Ten slots in a cooler's floor let pellets down, and each needs a fixed tray below that catches them until a scraper pushes them off the front edge. Datum: the slot's centre, and the scraper's underside.

Slots repeat every 130 mm. Their lower lips are 21 mm to each side of centre and 16 mm up. The scraper, 76 mm wide, draws back 40 mm from above the tray and returns; an 8 mm pellet must pass beneath it. Pellets rest at 30 degrees, and with the scraper drawn back the heap must still stay on the tray. Between trays, pellets also need a way down and air a way up.

The tray spans 650 mm between two frame members whose tops are 58 and 61 mm below datum. Above those members, moving steelwork comes down to 51 mm below datum. Load 160 N; 600 a year.

Set 9.4 mm under the scraper, the tray's top passes an 8 mm pellet and lies 25 mm below the slot's lips. At 30 degrees a heap runs 44 mm forward from the front lip, so the top must reach 65 mm ahead of the slot's centre and 21 mm behind it. That is 86 mm; I make it 92. With a 130 mm pitch this leaves 38 mm between trays for pellets and air.

The frame has to stay low, under the moving steelwork, while the tray's top stands high. Two legs 80 mm deep bridge the difference and still lap the frame members by about 30 mm for welding. They also make the thin sheet a stiff upturned channel, so 160 N is nothing to it.

It is 2.66 mm mild steel, laser cut as a plain rectangle and folded twice, with square ends that butt on the frame.

The part in CadQuery (millimetres):

```python
"""Tray. It lies along z, with y up and +x to the front. The origin is the middle of its top, at one end:
24 mm ahead of the slot's centre and 9.4 mm below the scraper's underside."""

import cadquery as cq

SHEET = 2.66
BEND_R = 3.2
SLIDE_CHANNEL = (38.1, 57.15, 6.35)
SCRAPER = (76.2, 6.35)  # parked, it lies under its slot and holds the heap on both sides; 9 mm above and below pass a whole pellet
SPINE = (25.4, SLIDE_CHANNEL[1] - SCRAPER[1])  # bar that takes the drive's push to each scraper, and halves their span
GRID_Y = 649
TRAY_WIDTH = 92
TRAY_DEPTH = 80
STRINGER = (38.1, 50.8)
ECCENTRIC_WIDTH = 54
ECCENTRIC_Y = -21
LUG = (41.275, SPINE[0])
LUG_Y = ECCENTRIC_Y + ECCENTRIC_WIDTH
SPINE_Y = LUG_Y - LUG[1] / 2

length = GRID_Y + SPINE_Y - STRINGER[0] / 2

half = TRAY_WIDTH / 2

inside = (
    cq.Workplane("XY")
    .moveTo(-half + SHEET, -TRAY_DEPTH)
    .lineTo(half - SHEET, -TRAY_DEPTH)
    .lineTo(half - SHEET, -SHEET)
    .lineTo(-half + SHEET, -SHEET)
    .close()
    .extrude(length)
    .edges("|Z and >Y")
    .fillet(BEND_R)
)

result = (
    cq.Workplane("XY")
    .center(0, -TRAY_DEPTH / 2)
    .rect(TRAY_WIDTH, TRAY_DEPTH)
    .extrude(length)
    .edges("|Z and >Y")
    .fillet(BEND_R + SHEET)
    .cut(inside)
)
```
